- Lies under an M8 nut and spreads its force over a high-current joint, where a copper bar laps the floor of a fuse clip.
- Datum: the screw's axis and the bar's upper face.
- The lap is 30 mm wide and reaches from 12 mm on one side of the axis to 17 mm on the other.
- The clip's walls stand 36 mm apart, with the plate between them.
- The nut is 13 mm across flats and 6.8 mm high. The screw ends 8.6 mm above the bar, and the nut must be filled with thread.
- A ring spring crosses the axis 9.5 mm above the bar.
- The joint carries 445 A continuously in the closed enclosure and warms and cools with the load. The clamping must last.
- Make 12,000 a year, six for each enclosure.

On its own, the nut would bear on only about 70 mm² of soft copper round a 9 mm hole. The plate carries its force outward over the lap. It is blanked from spring steel, which stays flat where soft steel of this thickness would dish under the nut, and phosphated against rust.

- **Thickness, 1.5 mm:** plate and nut together take 8.3 mm, so the screw still stands 0.3 mm through the nut. At 2 mm the nut's last thread would be empty. The nut clears the ring spring by 1.2 mm.
- **Outline, 30 x 29 mm:** it matches the lap. The hole therefore sits 2.5 mm off the middle, with 12 mm on one side and 17 mm on the other. The clip's walls are cleared by 3 mm a side.
- **Corners, R2:** no sharp points are left to dig into the copper.

CAD program (OpenSCAD, mm):

```openscad
// Pressure plate. Spreads the nut's force over the lap of tongue and clip.

$fn = 96;

M8_CLEAR = 9;
BAR_W = 30;
CLIP_L = 24;
HEEL_L = 5;
HEEL_R = 2;
PRESSURE_PLATE_T = 1.5;

module rounded_rect(w, h, r) {
    offset(r) square([w - 2 * r, h - 2 * r], center = true);
}

linear_extrude(PRESSURE_PLATE_T)
    difference() {
        translate([0, HEEL_L / 2]) rounded_rect(BAR_W, CLIP_L + HEEL_L, HEEL_R);
        circle(d = M8_CLEAR);
    }
```
